This is the outer body of an RJ45 keystone jack. Datum: middle of the face's lower edge, y rearward, z up, mm.

- Panel: opening 14.7 x 19.3 in 1.5 sheet, entered from behind by hand; face 14.5 x 16.
- Plug (IEC 60603-7), tab uppermost: cavity 11.9 x 6.8 from z 5.4, plug stopped at y 8.6, tab caught at y 2.4; tab slots 6.3 and 4.06 wide, up to z 13.9 and 15.0.
- Inner unit, slid in from behind and kept there:
  - board at z 1.5 to 2.5, y 3.1 to 25.5, 11.7 wide, 14.3 behind y 14.8, with solder tails under it, 10.1 across, down to z 1.2;
  - spring carrier 9.6 wide, y 1.4 to 8.6, z 2.7 to 5.3;
  - terminal block 12.7 wide from y 13.3 (15.7 above z 10.2), 11.8 at its comb (from y 9.8 up to z 9.2, from y 10.8 up to z 11.3), with barbs 14.1 across at y 18.8 to 20.4, z 7.2 to 9.8;
  - their rails, 11.8 and 14.4 across, up to z 3.7.
- Loads: 133 N pull on the plug, 100 N down on the block, 50 N rearward on it.
- Neighbouring jacks at 19 pitch.
- V-0; two mould slides at most.
- 1,000,000 a year.

One injection moulding in PC V-0 does everything, including the panel latch, because PC bears the latch's strain. A fixed ramp 1.7 high hooks over the front of the opening's upper edge. Below, a cantilever 1.8 thick and about 13.8 long gives 1.45 on the way in: 1.5 x 1.8 x 1.45 / 13.8² = 2.1% strain.

The sheet sits between hooks at y 7.7 and shoulders at y 9.4. The shoulders take the plug's pull, and the hooks its push.

The cavity has 0.5 degrees of draft and widens towards the mouth, so it is never below the standard's size. The tab's two catch faces are formed by the core from behind. They total 2.35 mm², so 133 N gives at least 57 MPa, close to PC's yield. That leaves hardly any margin, so the first mouldings must hold a plug against 133 N before the jack is released.

Ledges under the board carry the downward load. The cheeks have recesses for the block's barbs. These open upwards, so the slide that forms the ramp forms them too, and the second slide is left for the latch.

Two sizes keep the core from behind from catching. Its draft takes the floor ahead of the ledges down to z 1.39, 12.2 across, so the gap between the ledges is 12.3: at 11.2, their front ends would stand 0.11 above that floor. The board still has 0.9 to 1.0 of ledge on each side. The draft also takes the top of the tab's room up to z 15.04, so the roof behind the plug's stops starts at z 15.05: at 15.0, it would hang 0.04 too low.

The model, in FreeCAD:

```python
"""Housing."""

from math import radians, sin, tan
import FreeCAD as App
import Part
from FreeCAD import Vector

DRAFT, PORT_DRAFT = 0.6, 0.5  # degrees; the plug cavity has the least that will strip
SLOPE = tan(radians(DRAFT))
WALL, PLAY = 1.0, 0.1
FACE_W, FACE_H, FACE_R = 14.5, 16.0, 0.9  # keystone face
HOOK_Y, SHOULDER_Y, HOOK_W = 7.7, 9.4, 11.0  # keystone opening: a panel of 1.5 lies between hooks and shoulders
NOSE_L, BODY_L, BODY_W, CHEEK_H = 13.2, 25.2, 17.0, 10.2
COLLAR_W, COLLAR_R, NOTCH_Y, NOTCH_Z = 16.2, 1.3, 11.6, (6.5, 14.0)
RAMP_Y, RAMP_H, RIB_W, RIB_H = 4.8, 1.7, 15.6, 0.9
LEGEND_W, LEGEND_Z, LEGEND_DEPTH = 11.6, (0.9, 3.6), 0.25
LATCH_TIP, LATCH_KNEE, LATCH_BARB = (4.5, -2.2), (6.2, -4.1), -4.65
LATCH_SEAT, LATCH_ROOT, LATCH_T, LATCH_R, FOOT_W = -3.7, (22.2, -1.7), 1.8, 0.7, 14.0
PORT_W, PORT_H, PORT_Z, PORT_L = 11.9, 6.8, 5.4, 9.7  # RJ45 jack, IEC 60603-7, at the plug's stops
PORT_STEPS = [(6.3, 13.9), (4.06, 15.0)]  # RJ45 latch slots: width, top; a roof of 1 stays over them
CATCH_Y, STOP_Y, STOP_Z, STOP_END = 2.4, 8.6, 9.8, 10.6  # RJ45 catch and plug stops
FRONT_T, CHANNEL_W = 1.25, 10.0
SHELF_Y, SHELF_Z = 2.9, 2.6  # under the carrier's nose
NOSE_ROOM_W, LEDGE_W, TRAY_W, GROOVE_W = 12.0, 12.3, 12.9, 14.6
BOARD_Z = 1.5
BOARD_T = 1.0
BOARD_TOP = BOARD_Z + BOARD_T
RAIL_TOP = BOARD_TOP + 1.2
BARB_Y, BARB_Z, BARB_H = (18.8, 20.4), (7.2, 9.8), 0.7


def outline(corners):
    """A closed wire through the corners, each a point and the radius that rounds it."""
    arcs = []
    for i, (point, r) in enumerate(corners):
        back = (corners[i - 1][0] - point).normalize()
        ahead = (corners[(i + 1) % len(corners)][0] - point).normalize()
        half = back.getAngle(ahead) / 2
        reach = r / tan(half)
        middle = point + (back + ahead).normalize() * (r / sin(half) - r)
        arcs.append((point + back * reach, middle, point + ahead * reach))
    edges = []
    for i, (first, middle, last) in enumerate(arcs):
        edges.append(Part.LineSegment(arcs[i - 1][2], first).toShape())
        if corners[i][1]:
            edges.append(Part.Arc(first, middle, last).toShape())
    return Part.Wire(edges)


def band(y, width, low, high, r, grow=0):
    """A rounded rectangle from low to high in the cross plane at y; grow is added all round."""
    side, low, high = width / 2 + grow, low - grow, high + grow
    return outline([(Vector(x, y, z), r) for x, z in ((-side, low), (side, low), (side, high), (-side, high))])


def bar(start, end, width, low, high, x=0, r=0, grow=0, draft=DRAFT):
    """A band at y = start, drawn to y = end and narrowed by the draft on the way."""
    shrink = abs(end - start) * tan(radians(draft))
    if r:
        first = band(start, width, low, high, r, grow)
        last = band(end, width, low, high, r - shrink, grow - shrink)
        return Part.makeLoft([first, last], True)
    (y1, grow1), (y2, grow2) = sorted([(start, grow), (end, grow - shrink)])
    left, right = x - width / 2, x + width / 2
    return Part.makeWedge(
        left - grow1, y1, low - grow1, low - grow2, left - grow2,
        right + grow1, y2, high + grow1, high + grow2, right + grow2,
    )


def slab(width, *points):
    """A closed side outline, as wide as given about the middle; a third number rounds that corner."""
    corners = [(Vector(-width / 2, y, z), r) for y, z, r in ((*p, 0)[:3] for p in points)]
    return Part.Face(outline(corners)).extrude(Vector(width, 0, 0))


RECESS = TRAY_W + 2 * BARB_H, BARB_Y[0] - PLAY, BARB_Y[1] + 1.5 * PLAY

port_top, (slot_w, _), (_, roof) = PORT_Z + PORT_H, *PORT_STEPS
(tip_y, tip_z), (root_y, root_z) = LATCH_TIP, LATCH_ROOT

# cheeks
housing = slab(
    2 * BODY_W,
    (SHOULDER_Y, -SHOULDER_Y * SLOPE), (BODY_L, -BODY_L * SLOPE), (BODY_L, CHEEK_H - 0.15),
    (NOTCH_Y, CHEEK_H), (SHOULDER_Y, NOTCH_Z[0], 2),
).common(bar(BODY_L, 0, BODY_W, -FACE_H, FACE_H))
housing = housing.makeFillet(0.25, [
    e for e in housing.Edges
    if abs(e.CenterOfMass.x) > FACE_W / 2 and e.CenterOfMass.y < BODY_L - PLAY
])

# collar, notched to tilt into the panel
collar = bar(NOSE_L, SHOULDER_Y, COLLAR_W, NOTCH_Z[0], FACE_H + NOSE_L * SLOPE, r=COLLAR_R).cut(
    slab(2 * BODY_W, (SHOULDER_Y, NOTCH_Z[1]), (NOTCH_Y + 0.3, CHEEK_H - PLAY), (NOTCH_Y + 0.3, 0), (SHOULDER_Y, 0))
)
housing = housing.fuse(collar)

# nose, of the keystone's width halfway to the shoulders
nose = bar(NOSE_L, 0, FACE_W - SHOULDER_Y * SLOPE, 0, FACE_H, r=FACE_R, grow=NOSE_L * SLOPE)
nose = nose.makeFillet(0.3, [e for e in nose.Edges if e.CenterOfMass.y < PLAY])
housing = housing.fuse(nose)

# top rib
housing = housing.fuse(
    Part.Face(band(NOSE_L, RIB_W, FACE_H - WALL, FACE_H + RIB_H, r=0.2)).extrude(Vector(0, -WALL, 0))
)

# fixed ramp and mounting latch
housing = housing.fuse(
    slab(HOOK_W, (RAMP_Y, FACE_H), (HOOK_Y - 0.5, FACE_H + RAMP_H), (HOOK_Y, FACE_H + RAMP_H), (HOOK_Y, FACE_H))
)
housing = housing.fuse(
    slab(
        HOOK_W,
        LATCH_TIP, (tip_y, tip_z - 0.25), (*LATCH_KNEE, 5), (HOOK_Y - 0.25, LATCH_BARB), (HOOK_Y, LATCH_BARB), (HOOK_Y, LATCH_SEAT),
        (root_y + LATCH_T, root_z - LATCH_T, LATCH_R + LATCH_T), (root_y + LATCH_T + 0.1, -0.7, 0.6), (root_y + LATCH_T + 0.8, 0),
        (root_y - 0.7, 0), (root_y, -0.7, 0.6), (root_y, root_z, LATCH_R),
    )
)

# the latch's foot, which ties it to the cheeks
housing = housing.fuse(
    slab(
        FOOT_W,
        (root_y - 0.7, 0), (root_y + 0.1, root_z + 0.2), (root_y + LATCH_T - 0.1, root_z + 0.2), (root_y + LATCH_T + 0.8, 0),
    )
)

# legend recess
housing = housing.cut(
    Part.Face(band(0, LEGEND_W, *LEGEND_Z, r=0.4)).extrude(Vector(0, LEGEND_DEPTH, 0))
)

# plug cavity
for start, end, top in ((0, STOP_Y, port_top), (STOP_Y, PORT_L, STOP_Z)):
    housing = housing.cut(
        bar(start, end, PORT_W, PORT_Z, top, grow=(STOP_Y - start) * tan(radians(PORT_DRAFT)), draft=PORT_DRAFT)
    )
for width, top in PORT_STEPS:
    housing = housing.cut(Part.makeBox(width, CATCH_Y, top - STOP_Z, Vector(-width / 2, 0, STOP_Z)))
housing = housing.removeSplitter()
front = min(housing.Faces, key=lambda f: f.CenterOfMass.y)
housing = housing.makeChamfer(0.15, [
    e for e in front.Edges
    if abs(e.CenterOfMass.x) < PORT_W / 2 + PLAY and PORT_Z - PLAY < e.CenterOfMass.z < roof + PLAY
])

# hollows from behind
for start, end, *sizes in (
    (CATCH_Y, STOP_END, slot_w, STOP_Z - WALL, roof - PLAY / 2),  # for the plug's latch
    (FRONT_T, STOP_END, 1.6, port_top + WALL, roof - 0.3, -5.1),  # coring
    (FRONT_T, STOP_END, 1.6, port_top + WALL, roof - 0.3, 5.1),
    (PORT_L, NOSE_L, NOSE_ROOM_W + 0.3, BOARD_TOP, STOP_Z),  # for the comb
    (STOP_END, NOSE_L, NOSE_ROOM_W + 0.3, BOARD_TOP, roof + PLAY / 2),  # behind the plug's stops, clear of the latch room's top
    (FRONT_T, PORT_L, CHANNEL_W, SHELF_Z, PORT_Z + WALL),  # for the carrier
    (SHELF_Y, NOSE_L, NOSE_ROOM_W, BOARD_Z, RAIL_TOP + 2 * PLAY),  # for its rails and the board
    (SHELF_Y, BODY_L, CHANNEL_W - 0.4, WALL, BOARD_TOP),  # for the contacts' tails
    (NOSE_L, BODY_L, LEDGE_W, WALL, BOARD_TOP),  # between the ledges, wider than the floor ahead of them
    (NOSE_L, BODY_L, TRAY_W, BOARD_TOP, CHEEK_H + WALL),  # for the block
    (NOSE_L, BODY_L, GROOVE_W, BOARD_Z, RAIL_TOP + 2 * PLAY),  # for its rails and the board
):
    housing = housing.cut(bar(end, start, *sizes, grow=(end - start) * SLOPE))

# recesses for the block's barbs
recess_w, recess_start, recess_end = RECESS
housing = housing.cut(
    Part.makeBox(
        recess_w, recess_end - recess_start, CHEEK_H,
        Vector(-recess_w / 2, recess_start, BARB_Z[0] - 2 * PLAY),
    )
)

result = housing.removeSplitter()
Part.show(result)
```
